- Fixed tube round a pipette's plunger. It holds the hood down with 0.05 play, sets the first stop and holds the volume lock.
- Datum (mm): the handle's deck, heights up.
- Handle: M18 x 1 thread, 0 to 7; 18.5 bore above, widening with draft to 18.76 at 19.3.
- Hood: ledge at 26.95 in a 20.7 recess, pulled up with 30 N; sprung pawls at its sides, pitched 25 to the circle, reach in to 19.9 across.
- Stop sleeve: 14 flange, pressed up with 9.7 N; its top must stop at 11.0, also after years of steam.
- Knob: 12.2 across, slides through.
- Lock collar: 50 teeth, 14.5 to 15.3 across, tips at 14 when locked; passes 0.1 N m. It lifts 2.5 and must stay captive. Its neck is 15.3 across, 16 above 28.5, with a groove 14.3 across whose square lower shoulder is at 16.8 when locked. A hump in the groove, 14.7 across, must pass the fingers at each locking and unlocking, and keeps the collar in either place. Its flange starts at 35.
- 121 °C steam; 50,000 a year.

Its stop sets every measured volume and its fingers stay in use as springs, so the material must keep shape and stiffness through steam. That points to PEI, injection moulded.

The bore steps from 14.3 to 12.3 mm at height 11. This 1 mm ledge stops the sleeve's flange and lets the knob through.

At height 14 stand 38 lock teeth. Twelve of the 50 places are left out where two windows free the fingers. At 0.1 N m a tooth carries 100 / (7.5 x 38) = 0.35 N.

Each finger hangs from the flange, 7.7 mm long, 3.5 wide and 1.05 thick, with a bead that is flat underneath. Fitting the collar bends it 0.5 mm: 1.5 x 1.05 x 0.5 / 7.5² = 1.4% strain. Pulled up, the collar's shoulder meets the flat side and stays in.

The 3 mm flange holds the hood down. Its rim is pitched for 25 saw teeth for the pawls, so the barrel can be tightened to any of them, and two notches on top take a wrench. The gate's flat cuts into three of the teeth; where it faces one side's pawls, those on the other side hold.

The model, in build123d:

```python
"""Lock barrel. Holds the hood down; carries the first stop, the lock's teeth and two fingers that hold the collar"""

from math import cos, radians, sin, tan
from build123d import *

DRAFT = 0.6
GATE_FLAT = 0.6
CUT, KEEP = Mode.SUBTRACT, Mode.INTERSECT
PITCH = 0.8
STROKE = 20 * PITCH
BODY_THREAD = 18
DECK_Z = 83.5
SHOULDER_Z = 110.5
KNOB_D = 12.2
KNOB_Z = 110.5
NECK_D = 16
BARREL_D, BARREL_H, BARREL_R, BARREL_WALL, RATCHET, RATCHET_DEPTH = 20.5, 30, 7.75, 1.05, 25, 0.35
FIRST_Z = KNOB_Z - STROKE
FLANGE_R = 7
LOCK_Z = 97.5
LOCK_H = 2
LOCK_R = (7.25, 7.65)
TOOTH_W = 0.4
TOOTH_POINT = 0.35
BEAD_Z = 102.8
BEAD_R = 7.15
BEAD_H = 0.4
FINGER_W = 3.5
FINGER_SLIT = 1
CLICKS = 50


def polar(r, angle):
    return r * cos(radians(angle)), r * sin(radians(angle))


def lean(length):
    return length * tan(radians(DRAFT))


def outline(*run, plane=Plane.XZ):
    """A closed outline through corners; a list among them is a smooth curve."""
    ends = [(step[0], step[-1]) if isinstance(step, list) else (step, step) for step in run]
    with BuildSketch(plane) as sketch:
        with BuildLine():
            for step, (_, last), (following, _) in zip(run, ends, ends[1:] + ends[:1]):
                if isinstance(step, list):
                    Spline(*step)
                Line(last, following)
        make_face()
    return sketch.sketch


def pad(plane, u, v, radius=0):
    """A rectangle over the spans u and v of a plane."""
    with BuildSketch(plane) as sketch:
        with Locations((sum(u) / 2, sum(v) / 2)):
            Rectangle(u[1] - u[0], v[1] - v[0])
        if radius:
            fillet(sketch.vertices(), radius)
    return sketch.sketch


def across(width):
    return -width / 2, width / 2


def ratchet(z, gap=0):
    """The saw teeth round the barrel's flange, which let it be tightened anywhere; only the wrench forces their 60 deg backs"""
    r = BARREL_D / 2 + gap
    return outline(*(polar(r - depth, 360 * (n + part) / RATCHET) for n in range(RATCHET) for depth, part in ((RATCHET_DEPTH, 0), (0, 0.65), (0, 0.92))), plane=Plane.XY.offset(z))


def lock_teeth(span, base, end, start=0):
    """One tooth for each click, over a span of radii; their ends are pointed, so that the two rings find their mesh"""
    half, eaves = TOOTH_W / 2, end + (TOOTH_POINT if base > end else -TOOTH_POINT)
    with BuildPart() as tooth:
        extrude(outline((-half, base), (half, base), (half, eaves), (0, end), (-half, eaves), plane=Plane.YZ.offset(span[0])), span[1] - span[0], dir=(1, 0, 0))
    return [place * tooth.part for place in PolarLocations(0, CLICKS, start)]


r, shoulder, lock, bead, first = BODY_THREAD / 2, SHOULDER_Z - DECK_Z, LOCK_Z - DECK_Z, BEAD_Z - DECK_Z, FIRST_Z - DECK_Z
bore, rise, seat, window = BARREL_R, lean(shoulder - lock), FLANGE_R + 0.15, FINGER_W + 2 * FINGER_SLIT
with BuildPart() as barrel:
    extrude(ratchet(shoulder), BARREL_H - shoulder, dir=(0, 0, 1), taper=DRAFT)
    revolve(outline((0, 0), (r - 0.5, 0), (r, 0.5), (r, lock - 1), (bore + BARREL_WALL, lock), (bore + BARREL_WALL + rise, shoulder), (0, shoulder)), Axis.Z)
    revolve(outline((0, 0), (seat + lean(first), 0), (seat, first), (KNOB_D / 2 + 0.05, first), (KNOB_D / 2 + 0.15, lock), (bore, lock), (bore + rise, shoulder),
                    (NECK_D / 2 + 0.12, shoulder + 0.7), (NECK_D / 2 + 0.16, BARREL_H), (0, BARREL_H)), Axis.Z, mode=CUT)
    add([tooth for tooth in lock_teeth((LOCK_R[0] + 0.1, bore + 0.1), lock, lock + LOCK_H, 180 / CLICKS) if abs(tooth.center().Y) > window / 2 + TOOTH_W])
    with BuildSketch(Plane.YZ):
        add(pad(Plane.XY, across(window), (lock, shoulder)))
        add(pad(Plane.XY, across(FINGER_W), (bead, shoulder)), mode=CUT)
    extrude(amount=BARREL_D, both=True, mode=CUT)
    with BuildPart():
        revolve(outline((BEAD_R, bead), (bore + 0.2, bead), (bore + 0.2, bead + 1.4), (BEAD_R, bead + BEAD_H)), Axis.Z)
        extrude(pad(Plane.XY, across(BARREL_D), across(FINGER_W)), shoulder, mode=KEEP)
    extrude(pad(Plane.XY.offset(BARREL_H), across(2.5), across(22)), -1.2, mode=CUT)  # notches for the wrench
    split(bisect_by=Plane.XZ.offset(BARREL_D / 2 - GATE_FLAT), keep=Keep.BOTTOM)

result = barrel.part
```
